We need a lid for the oil-filled gear room in a robot's wrist, 1,200 a year. Fitters fill, drain and check the oil through it, and coolant hits it from outside.

Take the gear axis as centre, x forward and z up, and the lid's inner face as zero depth. The room is 82 mm across. The nose round it is 112 mm wide and ends 57 mm in front of the centre. Behind the centre the lid's seat ends at a wall that stands 6 mm out past zero depth and runs through (-36, -52), (-75, -18), (-73, 35) and (-32, 53). Its M4 threads are at (-57, -9), (-39, -37), (16, -46), (46, -21), (48, 13), (21, 44), (-32, 43) and (-54, 34). A gasket goes between.

Behind the lid a gear 78 mm across turns, 1.5 mm from zero depth. In its middle a screw head 10 mm across stands 2 mm out past zero depth. Oil plugs are headless M8 screws, 6 mm long, and the sight glass is M12 with a 4.5 mm thread. Nothing may reach in to the gear.

The gear runs only 1.5 mm behind the lid, so the plugs decide its thickness. In 6 mm plate a 6 mm plug gets 3.7 mm of thread, three turns, and still ends 0.5 mm short of the inner face.

The plug has no head to hold it there. In a thread that ran right through, 1.6 turns more would take it 2 mm further in, onto the gear. So all four M8 threads end 1.5 mm short of the inner face, and only their 6.8 mm drilling goes on through. The plug's chamfered end enters that by 1 mm at most and jams, with the plug at least 0.5 mm proud of the outer face. Fitters tighten it to 5 N m. It then presses with about 3 kN on the ring of metal round the drilling, whose 38 mm2 bear about 6 kN in shear. The threads are milled, since a tap's tapered end would cut on into that ring.

A flat lid with many threads is quickest milled from 6061-T6 plate; a casting would need the same faces and holes cut anyway. It is painted on the outside.

Three M8 oil ports and the sight glass lie 29 to 35 mm from the centre, inside the 82 mm room. The ports have 15 mm spot faces and the glass a 21 mm seat, 1 mm deep. A fourth M8 thread takes a blind plug.

A pocket 14 mm across and 3 mm deep in the inner face leaves 1 mm over the turning screw head. The seats of the eight M4 heads lie 3 mm below the outer face, with 3 mm left to clamp the gasket. The outer edge has a 1.5 mm chamfer, except behind and below, where a ledge 2 mm deep takes its place and leaves 4 mm of plate.

The model, in CadQuery:

```python
"""Wrist cover. The gear axis is at x = 640, z = 0; the inner face lies at y = -91, and the outer face toward -y."""

from math import sin, tan
import cadquery as cq

FOREARM_LENGTH = 640
WRIST_SEAT = -91
WRIST_COVER_T = 6
WRIST_COVER_EDGE = 1.5
PLUG_STOP = 1.5  # left without thread at the inner face, so that no plug can be screwed through onto the gear; the threads are milled
WRIST_COVER = [(568, -17, 5), (604, -48, 10), (658, -53, 14), (691, -26, 12), (696, 0, 30), (691, 26, 12), (658, 53, 14), (606, 49, 10),
               (570, 33, 5)]
WRIST_COVER_LEDGE, LEDGE_DROP = [(552, -26, 6), (600, -62, 6), (669, -66, 6), (644, -42, 6), (618, -35, 10), (586, 0, 10), (581, 23, 6),
                                 (574, 46, 6), (556, 46, 6)], 2
WRIST_COVER_SCREWS_AT = [(583, -9), (601, -37), (656, -46), (686, -21), (688, 13), (661, 44), (608, 43), (586, 34)]
WRIST_PLUGS_AT, SIGHT_GLASS_AT = [(608, 9), (663, 24), (657, -30), (674, -5)], (638, 29)


def rounded(corners):
    """Start, middle and end of the arc at each corner (u, v, radius)."""
    points, arcs = [cq.Vector(u, v) for u, v, _ in corners], []
    for k, (_, _, radius) in enumerate(corners):
        here = points[k]
        back, on = (points[k - 1] - here).normalized(), (points[(k + 1) % len(points)] - here).normalized()
        half = back.getAngle(on) / 2
        arcs.append((here + back * (radius / tan(half)), here + (back + on).normalized() * (radius / sin(half) - radius),
                     here + on * (radius / tan(half))))
    return arcs


def outline(work, corners):
    """A closed outline with rounded corners, drawn on a workplane."""
    arcs = rounded(corners)
    work = work.moveTo(arcs[-1][2].x, arcs[-1][2].y)
    for start, middle, end in arcs:
        work = work.lineTo(start.x, start.y).threePointArc(middle, end)
    return work.close()


def side_view(y=0):
    """The plane of x and z at y."""
    return cq.Workplane("XZ", origin=(0, y, 0))


WRIST_OUTER = WRIST_SEAT - WRIST_COVER_T

cover = (
    outline(side_view(WRIST_SEAT), WRIST_COVER)
    .extrude(WRIST_COVER_T)
    .faces("<Y").edges().chamfer(WRIST_COVER_EDGE)
)

# ledge
cover = outline(cover.copyWorkplane(side_view(WRIST_OUTER)), WRIST_COVER_LEDGE).cutBlind(-LEDGE_DROP)

result = (
    cover.copyWorkplane(side_view(WRIST_OUTER))
    # wrist cover screws, M4
    .pushPoints(WRIST_COVER_SCREWS_AT).cboreHole(4.5, 7.5, 3)
    # oil port seats
    .pushPoints(WRIST_PLUGS_AT[:3]).hole(15, 0.8)
    # oil ports, M8
    .pushPoints(WRIST_PLUGS_AT).cboreHole(6.8, 8, WRIST_COVER_T - PLUG_STOP)
    # sight glass, M12, and its seat
    .pushPoints([SIGHT_GLASS_AT]).cboreHole(12, 21, 1)
    # room for the ring screw
    .copyWorkplane(side_view(WRIST_SEAT))
    .moveTo(FOREARM_LENGTH, 0).circle(14 / 2).cutBlind(3)
)
```
